The body of a vial gripper rides up and down the end of a sample tray's arm, and must stay up without power or grease. From the gripper's axis and its jaw pins' height, a steel M4 × 0.7 lift screw stands 24 mm back and 7.5 mm frontward, and a 4 mm guide rod 15 mm back and 2.5 mm frontward, between tabs 54.5 mm apart that end a 39.5 mm stroke; the arm's end wall, 8 mm back, has a 9 mm slot, and a position sensor's 3.2 mm slot is 25.2 mm back. The body carries two jaws, 11 mm wide, on 2 mm pins 6.8 mm either side, their 4.4 mm springs 11.8 mm either side with tops 14.3 mm up, an 8 N solenoid with its top 17.3 mm up, and a cap sensor; a 40 N push may bear down on it 9.4 mm outward, and the yearly number is 3,000. The leads of the solenoid and cap sensor, up to 1.3 mm thick, go round the end of the arm's frame, a 3 mm plate whose front face is 5 mm rearward and whose end is 14.5 mm back. A cover lies on the body, 23.3 mm up, and is held by one 2.2 mm tapping screw 11.8 mm rearward.

Sliding dry on a steel rod and screw suits acetal, and so many bosses in one small body suit moulding. The bores are then drilled, reamed and tapped in a jig.

The M4 thread is cut straight into the body. Its lead angle is about 3.6°, while acetal on steel, at a friction of about 0.2, holds to 11°, so the head stays up unpowered. The guide sleeve is 54.5 − 39.5 = 15 mm long, so the tabs end the stroke; its bore is 4.08 mm for the 4 mm rod.

A narrow neck passes through the arm's slot. Its web is 11 mm deep and at least 2 mm thick, and under the push it sees 40 N × (9.4 + 11.2) mm / 40 mm³ = 21 MPa.

Two cheeks, 2 mm thick at the roof and drafted to 1.5 mm at the pins, hold each jaw pin at both ends, in 1.95 mm holes that grip it. Bosses under the roof seat the solenoid and springs, with spigots inside the coils. A 1.6 mm vane enters the position sensor with 0.8 mm a side.

CAD program (build123d, mm):

```python
"""Gripper carriage. The gripper's axis is z, and the jaw pins lie at z = 145.2; +x points outward and -y frontward.
LEAD, ROD and ARM_SENSORS count x from a point GRIP_X behind that axis."""

import math
from build123d import *

LIFT_TABS = (120, 174.5)
ARM_SENSORS, SENSOR_SLOT = [(38, 136.7), (75, 168.7)], 7.8  # x, z; the second has a slot for the carriage's vane
LEAD = (84, -7.5)
ROD = (93, -2.5)
LIFT = (-37.5, 2)
GRIP_X = 108
HEAD_Z = (143, 170)
HEAD_WALL = 1.5
ROOF_Z, ROOF_HALF, CHEEK_X = (166, HEAD_Z[1] - HEAD_WALL), 14.5, (5.4, 7.4)
PIVOT_Y = 6.8
PIVOT_Z = 145.2
SPRING_Y = 11.8
SPRING_TOP = 159.5
SOLENOID_Z = (149, 162.5)
NUT, GUIDE, GUIDE_BORE, JAW_PIN_HOLE = (LEAD[0] - GRIP_X, LEAD[1]), (ROD[0] - GRIP_X, ROD[1]), 4.08, 1.95
HEAD_LEAD, HEAD_LEAD_HOLE, LEAD_GRIP = (1.3, 164.3), 2.5, [(-13.8, 11.8), (-18, 11.8)]  # the leads pass the cheek (y, z), and are woven through two holes behind the frame
VANE_X, SOLENOID_SEAT, VIAL_SENSOR_Z = ARM_SENSORS[1][0] + SENSOR_SLOT - GRIP_X, 165.5, 146
SLEEVE_Z, NUT_Z = (LIFT_TABS[0] - LIFT[0], LIFT_TABS[1] - LIFT[1]), (162, 171.5)


def lean(height, draft):
    return abs(height) * math.tan(math.radians(draft))


def outline(points, inset=0, radius=0):
    with BuildSketch() as sketch:
        add(Face(Wire.make_polygon(points)))
        if radius:
            fillet(sketch.vertices(), radius)
        if inset:
            offset(amount=-inset, kind=Kind.INTERSECTION)
    return sketch.face()


def tapered(face, z0, z1, draft):
    """A flat shape extruded from z0 to z1, narrowing by the draft."""
    solid = Solid.extrude(Pos(0, 0, z0) * face, (0, 0, z1 - z0))
    return solid.draft(solid.faces().filter_by(Plane.XY, reverse=True), Plane((0, 0, z0), z_dir=(0, 0, z1 - z0)), draft) if draft else solid


def prism(points, z0, z1, draft=1):
    return tapered(outline(points), z0, z1, draft)


def pad(x0, x1, y0, y1, z0, z1, draft=1):
    return prism([(x0, y0), (x1, y0), (x1, y1), (x0, y1)], z0, z1, draft)


def spun(points):
    """An outline in r, z turned about z."""
    return Solid.revolve(Face(Wire.make_polygon([(r, 0, z) for r, z in points])), 360, Axis.Z)


def boss(d, z0, z1, draft=1):
    return spun([(0, z0), (d / 2, z0), (d / 2 - lean(z1 - z0, draft), z1), (0, z1)])


def rod(d, z0, z1):
    return boss(d, z0, z1, 0)


def lead_slot():
    """Through the inner cheek"""
    y, z = HEAD_LEAD
    return pad(-CHEEK_X[1] - 0.3, 1 - CHEEK_X[0], y - 1.5, y + 1.5, ROOF_Z[1], z - 1.3, 3)


def on_cheek(x):
    """At the vial sensor's screw, looking along +x."""
    return Pos(x, 0, VIAL_SENSOR_Z) * Rot(0, 90, 0)


def solenoid_seat():
    return boss(5.8, ROOF_Z[1], SOLENOID_SEAT, 3) + boss(2.9, SOLENOID_SEAT, SOLENOID_Z[1])


drilled = True

(low, top), (inner, outer), foot, wide = ROOF_Z, CHEEK_X, PIVOT_Z - 2.6, ROOF_HALF
with BuildPart() as carriage:
    add([pad(-outer, outer, -wide, wide, top, low), pad(-outer, -inner, -wide, wide, top, foot, 0.6), pad(inner, outer, -10.5, 10.5, top, foot, 0.6), boss(8.4, low, SOLENOID_Z[1])])
    add([pad(GUIDE[0], -inner - 1, GUIDE[1] - 3, GUIDE[1] + 4.5, top, low), pad(GUIDE[0], -inner - 1, GUIDE[1] - 1.2, GUIDE[1] + 1.2, top, SLEEVE_Z[0])])  # neck
    add(prism([(NUT[0], NUT[1] + 1.4), (NUT[0], NUT[1] - 1.4), (GUIDE[0], GUIDE[1] - 1.4), (GUIDE[0], GUIDE[1] + 1.4)], top, NUT_Z[0]))
    add(pad(VANE_X - 0.8, VANE_X + 0.8, NUT[1], 1.5, top, NUT_Z[0]))  # vane for the lift's sensor
    x, y = LEAD_GRIP[0]
    add([pad(x - 0.1, x + 2.4, 0, y, top, low), pad(LEAD_GRIP[1][0] - 2.8, x + 2.4, y - 3, y + 3, top, low)])  # takes the leads round the frame's end
    add([solenoid_seat(), lead_slot(), *[Pos(*p) * rod(HEAD_LEAD_HOLE, low, top) for p in LEAD_GRIP]], mode=Mode.SUBTRACT)
    for place, ends in ((NUT, NUT_Z), (GUIDE, SLEEVE_Z)):  # M4 lead nut and guide sleeve
        with Locations(place):
            add([boss(7.6, top, z) for z in ends])
    with Locations((0, SPRING_Y), (0, -SPRING_Y)):
        add([boss(5.2, low, SPRING_TOP), boss(3.2, SPRING_TOP, SPRING_TOP - 1.5, 5)])
        add(boss(1.8, top, SPRING_TOP + 1.8, 0.6), mode=Mode.SUBTRACT)
    if drilled:
        add([Pos(*NUT) * rod(4, *SLEEVE_Z), Pos(*GUIDE) * rod(GUIDE_BORE, *SLEEVE_Z), on_cheek(outer - 0.2) * spun([(0, 0.5), (2.8, 0.5), (1.1, -1.2), (1.1, -2), (0, -2)])], mode=Mode.SUBTRACT)
        add([Pos(0, y, PIVOT_Z) * Rot(0, 90, 0) * rod(JAW_PIN_HOLE, -outer, outer) for y in (-PIVOT_Y, PIVOT_Y)], mode=Mode.SUBTRACT)

result = carriage.part
```
